A rover's downward camera looks through its floor from behind a window, and this part holds camera and window together. Take the floor's upper face and the lens axis as datum. The floor has a 61 mm hole there and screw holes for 2.9 mm tapping screws at ±27, ±27 mm. From below come a bezel 60 mm across, reaching 7 mm up, with three such screws on a 50 mm circle; on it a glass 40 mm across and 5 mm thick; and above that a foam ring, 32 mm inside, 40 outside, 3 mm thick, to be squeezed to 2. The lens, 29 mm across, starts at 16 mm height. The camera's back lies 20 mm from the axis, with M4 threads at 49 and 74 mm. It weighs 170 g. Stones and dust strike from below, and the glass must be changeable from there. Two a year.

Stepped bores, screw pilots and an upright in one piece would need several set-ups on a mill. At two a year I print it in PA12, which also takes tapping screws directly.

The base is 68 mm square and 18 mm high. Its bores step inward from below: 60.6 mm for the bezel up to 7 mm, then 40.6 mm for glass and seal up to 14 mm, then 32 mm right through. The ledge at 14 mm leaves the foam exactly its 2 mm, so tightening the bezel to its stop gives the right squeeze. The lens begins 4 mm above the glass and enters the 32 mm bore with 1.5 mm all round.

The corner radius of 7 mm is centred on the floor screws, so each 2.3 mm pilot has an even wall. A strap 40 mm wide and 4 mm thick rises behind the camera to 84 mm and takes its two screws. All window parts come out downward while the camera stays in place.

The part in build123d (millimetres):

```python
"""Belly camera holder. The lens stands back behind a window, which is sealed by a foam ring and changed from below."""

import math
from build123d import *

NORTH = Vector(0, 1, 0)
UP = Vector(0, 0, 1)
LEAD_IN = 0.5
CLEAR = {2.5: 2.9, 3: 3.4, 4: 4.5, 5: 5.5, 6: 6.6, 8: 9}
TAPPING_PILOT = 2.3


def ring(radius, count, start=0, z=0):
    """Points evenly spaced on a circle about Z."""
    return [Vector(radius, 0, z).rotate(Axis.Z, start + 360 * i / count) for i in range(count)]


def both(*values):
    return [side * v for v in values for side in (-1, 1)]


def at(origin=(0, 0, 0), z=UP, x=None):
    """The place at origin whose Z axis is z."""
    return Plane(origin, x_dir=x, z_dir=z).location


BELLY_HOLDER = (34, 18)
LENS_Z = 16
WINDOW_GLASS = (40, 5)
WINDOW_Z = 7
WINDOW_SEAL = (32, 3, 2)
BEZEL_D = 60
BELLY_SCREWS, BEZEL_SCREWS = [Vector(x, y, 0) for x in both(27) for y in both(27)], ring(25, 3, 30)
BELLY_CAMERA_SCREWS = [Vector(0, 20, LENS_Z + z) for z in (33, 58)]


def outline(points):
    """A face through (x, y) or (x, y, corner radius)."""
    corners, edges = [], []
    for before, p, after in zip(points[-1:] + points, points, points[1:] + points[:1]):
        v = Vector(*p[:2])
        a, b = (Vector(*before[:2]) - v).normalized(), (Vector(*after[:2]) - v).normalized()
        if len(p) > 2:
            half = math.radians(a.get_angle(b)) / 2
            corners.append((v + a * (p[2] / math.tan(half)), v + (a + b).normalized() * (p[2] / math.sin(half) - p[2]), v + b * (p[2] / math.tan(half))))
        else:
            corners.append((v, None, v))
    for (start, middle, end), following in zip(corners, corners[1:] + corners[:1]):
        if middle is not None:
            edges.append(Edge.make_three_point_arc(start, middle, end))
        if (following[0] - end).length > 1e-6:
            edges.append(Edge.make_line(end, following[0]))
    face = Face(Wire(edges))
    return face if face.normal_at().Z > 0 else -face


def block(x, y, z, mode=Mode.ADD, radius=0):
    """A box between pairs of coordinates, with its upright edges rounded."""
    corner = (radius,) if radius else ()
    extrude(Plane.XY.offset(z[0]) * outline([(x[i], y[j], *corner) for i, j in ((0, 0), (1, 0), (1, 1), (0, 1))]), z[1] - z[0], mode=mode)


def hole(points, way, steps):
    """Holes from each point along way; steps are (diameter, depth)."""
    section = [(0, steps[0][1]), *[(d / 2, depth) for d, depth in steps], *([(0, steps[-1][1])] if steps[-1][0] else [])]
    tool = Solid.revolve(Plane.XZ * outline(section), 360, Axis.Z)
    add([at(p, way) * tool for p in points], mode=Mode.SUBTRACT)


def drill(points, way, d, depth, blind=False):
    hole(points, way, [(d, 0), (d, depth), *([(0, depth + 0.3 * d)] if blind else [])])


def seat(points, way, d, depth):
    """A fitting bore with a lead-in."""
    hole(points, way, [(d + 2 * LEAD_IN, 0), (d, LEAD_IN), (d, depth)])


(half, high), seal_top = BELLY_HOLDER, WINDOW_Z + WINDOW_GLASS[1] + WINDOW_SEAL[2]
with BuildPart() as holder:
    block(both(half), both(half), (0, high), radius=7)
    block(both(20), (20, 24), (high, LENS_Z + 68))
    seat([(0, 0, 0)], UP, BEZEL_D + 0.6, WINDOW_Z)
    seat([(0, 0, WINDOW_Z)], UP, WINDOW_GLASS[0] + 0.6, seal_top - WINDOW_Z)
    drill([(0, 0, 0)], UP, WINDOW_SEAL[0], high)
    drill(BELLY_SCREWS + BEZEL_SCREWS, UP, TAPPING_PILOT, high)
    drill(BELLY_CAMERA_SCREWS, NORTH, CLEAR[4], 4)

result = holder.part
```
